- Floor of a tracked robot's hull; 20 a year.
- Datum: underside; x from the middle, y from the idler axle toward the drive axle, z up.
- Side plates at x ±146: M3 at y 85, 163, 319 (each ±5), z 8.5.
- Plate tails, x 146–158: radius 41 about y 456.9, z 43; M3 at y 431.2, 447.2 (the latter through the belt's tail shoe too).
- Flipper drive: open tail from y 439 within x ±106.
- Tail cap: M3 at x 0, ±55, ±110, y 431.2.
- Head panel and cheeks: 35° slope from y −25; six M3 across 214 mm, 19 mm up, the outer two into the cheeks.
- Corner caps: M3 (±128, 8).
- Rails beneath: M3 x ±127, y 32, 181, 276.2, 425.2.
- Battery strap: M4 (±96, 190±20); stud: (49, 223). Cross ribs: M3 (±104, 132.6 and 247.4).
- Bulkhead: M4 (21, 327.2 and 362.2).
- PC/104 stacks: (±51, 74). Circuit boards: y 333.
- Fan: M3 (128, 74±14).
- Bonded skid plate beneath; 245 N on a stone. Wet.

One sheet can be floor, flanges, chin and tail, with few seams to seal. I use 2 mm 5052-H32, which bends at an inside radius of one thickness and stands the wet once anodised. It is laser-cut, bent and rolled. The holes in flanges and tongues are drilled in a jig afterwards, so that bending errors don't shift them against the side plates.

The 15 mm flanges run only from y 66 to 340. Reliefs, 3 mm wide, part them from the flat ends. At the front the sheet turns up by 35 degrees into a 45 mm chin, to ride over stones and meet the head panel.

The tail has to stay open in its middle. Only two tongues, 52 mm wide, run on there and are rolled round the side plates' ends. Clinch fasteners pressed into the sheet hold boards, rails and strap, as 2 mm is too thin for good threads. The skid plate and ribs share the load of a stone.

CAD program (FreeCAD, mm):

```python
"""Belly tray."""

import math
import FreeCAD as App
import Part
from FreeCAD import Vector

CLEARANCE = {2.5: 2.9, 3: 3.4, 4: 4.5, 6: 6.6}
CLINCH_HOLE = 4.2
STRAP_STANDOFF_D = 7.1
WHEELBASE = 457.2
PLATE_X = 146
PLATE_T = 12
PLATE_OUT_X = PLATE_X + PLATE_T
BAY, FIRST_CROSS = 78, 46
CROSSES = [FIRST_CROSS + k * BAY for k in range(5)]
NODES = [y + BAY / 2 for y in CROSSES[:-1]]
NODE_HOLE_Z = 34.5
NODE_PAIR = 10
SUPPORT_Y = NODES[2]
HULL_NODES = [y for y in NODES if y != SUPPORT_Y]
RAIL_SCREWS = [14, NODES[0], NODES[1]]
INNER_RAIL_X, INNER_RAIL_T, INNER_RAIL_FROM = 122, 10, 18  # on the belly, over the lower runs' inner edges
TAIL_FOOT_SCREW = 10
BULKHEAD_X = 17
BULKHEAD_T = 8
BULKHEAD_FEET = [-130, -95]
HULL_R = 43
HULL_T = 2
HULL_FLANGE, FLANGE_FROM, FLANGE_TO, HULL_GAP, RELIEF = 15, 66, 340, 0.3, 3
RELIEF_L = 4 * HULL_T + 2 * RELIEF
LAP, TAIL_SCREWS, CORNER_X = 16, (-110, -55, 0, 55, 110), 128
TAIL_ROOM = 18  # the sheets end so far before the drive axle, clear of reducer and clutch
TAIL_OPENING_X = 106
CHIN_Y, CHIN_ANGLE, CHIN_L, CHIN_SCREW_AT, CHIN_SCREWS = -25, 35, 45, 19, 6
NOSE_W = 238
HEAD_W = 220
CHEEK_T = 6
EDGE_X = HEAD_W / 2 - CHEEK_T / 2
CHIN_NOTCH = (3, 10)
BATTERY = (166, 134, 63)
BATTERY_Y = 190
STRAP_SCREW_X = 96
STRAP_SCREWS = 40
BATTERY_KEY_AT = (49, 33)
BATTERY_KEY = (3, 10)
BATTERY_PLAY = 0.4
STACK_X = 51
STACK_Y = 74
STACK_HOLES = [Vector(-42.9, -40), Vector(-42.9, 40), Vector(42.9, -37.5), Vector(42.9, 36.2)]  # PC/104 mounting holes, the wider pair at the bus connector
STACK_FAN_X = 114
FAN_FOOT_SCREWS = (14, 28)
FLOOR_RIB_T = 2
FLOOR_RIB_SCREW = (104, 12)
BOARDS_Y = 333
DRIVERS_X = (-107, -58, -9)
POWER_X = 84
DRIVER_HOLES = [Vector(0, -34), Vector(0, 34), Vector(20, 0)]  # every board screw lies under an opening in the hull's top cover
POWER_HOLES = [Vector(x, y) for x in (-50, 23) for y in (-34, 34)]


def sin(degrees):
    return math.sin(math.radians(degrees))


def cos(degrees):
    return math.cos(math.radians(degrees))


def tan(degrees):
    return math.tan(math.radians(degrees))


def corners(width, depth):
    return [Vector(i * width / 2, j * depth / 2) for i in (-1, 1) for j in (-1, 1)]


def pair(spacing):
    return [Vector(i * spacing / 2, 0) for i in (-1, 1)]


def on(base, places):
    return [base + place for place in places]


def drilled(shape, places, d):
    """The shape with upright holes through its floor."""
    return shape.cut([Part.makeCylinder(d / 2, 3 * HULL_T, place - Vector(0, 0, HULL_T)) for place in places])


def line(a, b):
    return Part.LineSegment(a, b).toShape()


def arc(a, b, c):
    return Part.Arc(a, b, c).toShape()


TAIL_SCREW_Y = WHEELBASE - TAIL_ROOM - LAP / 2
TONGUE_SCREWS = (TAIL_SCREW_Y, WHEELBASE - TAIL_FOOT_SCREW)  # the tongue's own, and the tail shoe's
INNER_RAIL_HOLES = [INNER_RAIL_FROM + y for y in RAIL_SCREWS[::2]]  # none lies under the boards
INNER_RAIL_FIXINGS = [side + Vector(0, y) for side in pair(2 * INNER_RAIL_X + INNER_RAIL_T)
                      for hole in INNER_RAIL_HOLES for y in (hole, WHEELBASE - hole)]


def bent(points, normal, t):
    """Section of a bent sheet whose middle runs through points; the inside radius is one thickness."""
    radius = 1.5 * t
    sides, starts, ends = [], [], []
    for offset in (-t / 2, t / 2):
        at = points[0] + normal.cross((points[1] - points[0]).normalize()) * offset
        starts.append(at)
        edges = []
        for before, corner, after in zip(points, points[1:], points[2:]):
            a = (corner - before).normalize()
            b = (after - corner).normalize()
            half = math.degrees(a.getAngle(b)) / 2
            inward = (b - a).normalize()
            centre = corner + inward * (radius / cos(half))
            first = corner - a * (radius * tan(half)) + normal.cross(a) * offset
            last = corner + b * (radius * tan(half)) + normal.cross(b) * offset
            middle = centre - inward * (first - centre).Length
            edges += [line(at, first), arc(first, middle, last)]
            at = last
        end = points[-1] + normal.cross((points[-1] - points[-2]).normalize()) * offset
        edges.append(line(at, end))
        ends.append(end)
        sides.append(edges)
    return Part.Face(Part.Wire(sides[0] + [line(*ends)] + sides[1][::-1] + [line(*starts)]))


CHIN = App.Placement(Vector(0, CHIN_Y, 0), App.Rotation(Vector(1, 0, 0), 180 - CHIN_ANGLE))  # on the chin's outer face: y runs up it, z points out
CHIN_HOLES = [Vector(EDGE_X * (2 * k / (CHIN_SCREWS - 1) - 1), CHIN_SCREW_AT) for k in range(CHIN_SCREWS)]
FLANGE_HOLES = [Vector(0, y + d, HULL_R - NODE_HOLE_Z) for y in HULL_NODES for d in (-NODE_PAIR / 2, NODE_PAIR / 2)]
TAIL_HOLES = [Vector(x, TAIL_SCREW_Y) for x in TAIL_SCREWS]
TONGUE_HOLES, SHOE_FIXINGS = (on(Vector(0, y), pair(PLATE_X + PLATE_OUT_X)) for y in TONGUE_SCREWS)
CORNER_HOLES = on(Vector(0, LAP / 2), pair(2 * CORNER_X))
STRAP_HOLES = corners(2 * STRAP_SCREW_X, STRAP_SCREWS)
STRAP_FIXINGS = on(Vector(0, BATTERY_Y), STRAP_HOLES)
BATTERY_KEY_HOLE = Vector(0, BATTERY_Y) + Vector(*BATTERY_KEY_AT)
STACK_PLACES = on(Vector(0, STACK_Y), pair(2 * STACK_X))
COMPUTER_HOLES = [stack + hole for stack in STACK_PLACES for hole in STACK_HOLES]
FLOOR_RIB_HOLE_Y = BATTERY[1] / 2 + BATTERY_PLAY + FLOOR_RIB_T - FLOOR_RIB_SCREW[1]
RIB_FIXINGS = on(Vector(0, BATTERY_Y), corners(2 * FLOOR_RIB_SCREW[0], 2 * FLOOR_RIB_HOLE_Y))
FAN_BRACKET_AT = Vector(STACK_FAN_X, STACK_Y)
FAN_FOOT_HOLES = [Vector(FAN_FOOT_SCREWS[0], i * FAN_FOOT_SCREWS[1] / 2) for i in (-1, 1)]
BULKHEAD_HOLES = [Vector(BULKHEAD_X + BULKHEAD_T / 2, WHEELBASE + y) for y in BULKHEAD_FEET]
BOARD_HOLES = [Vector(x, BOARDS_Y) + hole for x in DRIVERS_X for hole in DRIVER_HOLES] + on(Vector(POWER_X, BOARDS_Y), POWER_HOLES)


def hull_sheet():
    """The tray without its chin: a floor between the axles, two flanges for the side plates,
    and two tongues that are rolled round the plates' ends, to close the tail inside the belts."""
    side = PLATE_X - HULL_T / 2
    section = [(-side, HULL_FLANGE), (-side, HULL_T / 2), (side, HULL_T / 2), (side, HULL_FLANGE)]
    channel = bent([Vector(x, FLANGE_FROM, z) for x, z in section], Vector(0, 1, 0), HULL_T)
    channel = channel.extrude(Vector(0, FLANGE_TO - FLANGE_FROM, 0))

    half_width = PLATE_X - HULL_GAP
    floor = Part.makeBox(2 * half_width, WHEELBASE - TAIL_ROOM, HULL_T, Vector(-half_width, 0, 0))
    floor = floor.cut([Part.makeBox(4 * HULL_T, FLANGE_TO - FLANGE_FROM, 3 * HULL_T,
                                    Vector(place.x - 2 * HULL_T, FLANGE_FROM, -HULL_T))
                       for place in pair(2 * PLATE_X)])

    sheet = floor.multiFuse([channel, tongue(-PLATE_OUT_X), tongue(TAIL_OPENING_X)]).removeSplitter()
    sheet = sheet.cut([relief(place.x, y) for place in pair(2 * PLATE_X)
                       for y in (FLANGE_FROM - RELIEF / 2, FLANGE_TO + RELIEF / 2)])
    sheet = sheet.cut([Part.makeCylinder(CLINCH_HOLE / 2, 2 * PLATE_OUT_X, hole - Vector(PLATE_OUT_X, 0, 0), Vector(1, 0, 0))
                       for hole in FLANGE_HOLES])
    sheet = drilled(sheet, TAIL_HOLES, CLINCH_HOLE)
    sheet = drilled(sheet, CORNER_HOLES + TONGUE_HOLES + SHOE_FIXINGS, CLEARANCE[3])
    return sheet.removeSplitter()


def relief(x, y):
    """Slot along x, round at both ends, at the end of a flange."""
    r, h = RELIEF / 2, (RELIEF_L - RELIEF) / 2
    a, b = Vector(x - h, y - r), Vector(x + h, y - r)
    c, d = Vector(x + h, y + r), Vector(x - h, y + r)
    outline = Part.Wire([line(a, b), arc(b, Vector(x + h + r, y), c), line(c, d), arc(d, Vector(x - h - r, y), a)])
    return Part.Face(outline).extrude(Vector(0, 0, HULL_T))


def tongue(x):
    """A flat lap and a quarter of a drum about x that bulges toward +y, from x on."""
    def at(radius, angle):
        return Vector(x, WHEELBASE + radius * cos(angle), HULL_R + radius * sin(angle))

    end = -math.degrees(math.atan2(HULL_GAP / 2, HULL_R))
    inner = HULL_R - HULL_T
    lap_y = WHEELBASE - TAIL_ROOM - LAP
    low, high = Vector(x, lap_y, 0), Vector(x, lap_y, HULL_T)
    outline = Part.Wire([
        line(low, at(HULL_R, -90)),
        arc(at(HULL_R, -90), at(HULL_R, -45), at(HULL_R, end)),
        line(at(HULL_R, end), at(inner, end)),
        arc(at(inner, end), at(inner, -45), at(inner, -90)),
        line(at(inner, -90), high),
        line(high, low),
    ])
    return Part.Face(outline).extrude(Vector(PLATE_OUT_X - TAIL_OPENING_X, 0, 0))


sheet = hull_sheet()
knee = CHIN_Y + HULL_T / 2 * tan(CHIN_ANGLE / 2)
chin_section = [(0, HULL_T / 2), (knee, HULL_T / 2), (knee - CHIN_L * cos(CHIN_ANGLE), HULL_T / 2 + CHIN_L * sin(CHIN_ANGLE))]
chin = bent([Vector(-NOSE_W / 2, y, z) for y, z in chin_section], Vector(1, 0, 0), HULL_T).extrude(Vector(NOSE_W, 0, 0))
tray = sheet.fuse(chin).removeSplitter()

notch = Part.makeBox(CHIN_NOTCH[0], 2 * CHIN_NOTCH[1], 4 * HULL_T,
                     Vector(-CHIN_NOTCH[0] / 2, CHIN_L - CHIN_NOTCH[1], -2 * HULL_T))
chin_drills = [Part.makeCylinder(CLEARANCE[3] / 2, 4 * HULL_T, hole - Vector(0, 0, 2 * HULL_T)) for hole in CHIN_HOLES]
tray = tray.cut([tool.transformed(CHIN.toMatrix()) for tool in [notch] + chin_drills])

tray = drilled(tray, [BATTERY_KEY_HOLE], BATTERY_KEY[0])
tray = drilled(tray, BOARD_HOLES + INNER_RAIL_FIXINGS, CLINCH_HOLE)
tray = drilled(tray, STRAP_FIXINGS, STRAP_STANDOFF_D)
tray = drilled(tray, COMPUTER_HOLES + RIB_FIXINGS + on(FAN_BRACKET_AT, FAN_FOOT_HOLES), CLEARANCE[3])
tray = drilled(tray, BULKHEAD_HOLES, CLEARANCE[4])

result = tray.removeSplitter()
Part.show(result)
```
